Once an actuator's guide sleeve is screwed to its depth, something has to lock it there. The depth sets a bearing's preload, and the sleeve also takes the drive screw's reaction of 0.3 N m.

Taking the mounting face as zero and rearward as positive, the sleeve has an M27 x 1 outside thread from 0 to 35. In front of it are a 2 mm relief and a plain head 28 mm across that reaches to -17.5. The sleeve enters the housing at the floor of a round recess, 45 mm across and 9 mm deep. The machine's plate in front has a 42 mm hole.

The nut is put on from the sleeve's rear end before the sleeve goes in. Once threadlocker holds the sleeve at its depth, the nut is tightened over the head with a 32 mm deep socket, 43 mm across outside. Running temperature is about 60 °C. Make 1,000 a year.

The socket decides the outside: a hexagon 31.8 across flats, its corners trimmed to 36.5, which also clears the 42 mm hole.

It seats on the recess's floor at 9 and is 12.7 long, so 3.7 stand out. These are round: the socket grips the hexagon inside the recess, which it enters with 1 mm to spare all round. The rear 8.7 carry the M27 x 1 thread, all of it on the sleeve's thread. The front 4 mm are bored to 28.3, because there the nut reaches over the sleeve's 28 mm head.

The front end is a round collar, 31.5 across and 4.2 long, with a cone up to the hexagon that leads the socket on. The collar is slit 0.4 wide on both sides.

It is turned and threaded from 6061-T6 bar, then the hexagon is milled. The sleeve's torque is small, so aluminium threads are ample, and black anodising protects them.

The part in CadQuery (millimetres):

```python
"""Lock nut. Z runs rearward from its front end, which stands at -3.7 from the mounting face."""

import math

import cadquery as cq

LEAD_IN = 0.3
RECESS_DEPTH = 9
SLEEVE_THREAD_D = 27
LOCK_COLLAR_D = 31.5
LOCK_OUT = 3.7
LOCK_SLIT_W = 0.4
LOCK_D, LOCK_COLLAR_L, LOCK_CONE_L, LOCK_BORE, LOCK_BORE_L = 36.5, 4.2, 1.4, 28.3, 4
LOCK_AF = 31.8  # hexagon for a 32 mm deep socket, which is 43 across and enters the recess
LOCK_L = LOCK_OUT + RECESS_DEPTH


def half_section(points):
    """A lathe profile of (radius, z) points, to be revolved about Z."""
    return cq.Workplane("XZ").polyline(points).close()


collar, rim, thread = LOCK_COLLAR_D / 2, LOCK_D / 2, SLEEVE_THREAD_D / 2
hexagon = cq.Workplane("XY").polygon(6, LOCK_AF / math.cos(math.pi / 6)).extrude(LOCK_L)
slit = cq.Workplane("XY").box(LOCK_SLIT_W, LOCK_D, LOCK_COLLAR_L, centered=(True, True, False))
nut = (
    half_section([(LOCK_BORE / 2, 0), (collar - LEAD_IN, 0), (collar, LEAD_IN), (collar, LOCK_COLLAR_L), (rim, LOCK_COLLAR_L + LOCK_CONE_L),
                  (rim, LOCK_L - LEAD_IN), (rim - LEAD_IN, LOCK_L), (thread, LOCK_L), (thread, LOCK_BORE_L), (LOCK_BORE / 2, LOCK_BORE_L)])
    .revolve(360, (0, 0, 0), (0, 1, 0))
    .intersect(hexagon)
    .cut(slit)
)

result = nut
```
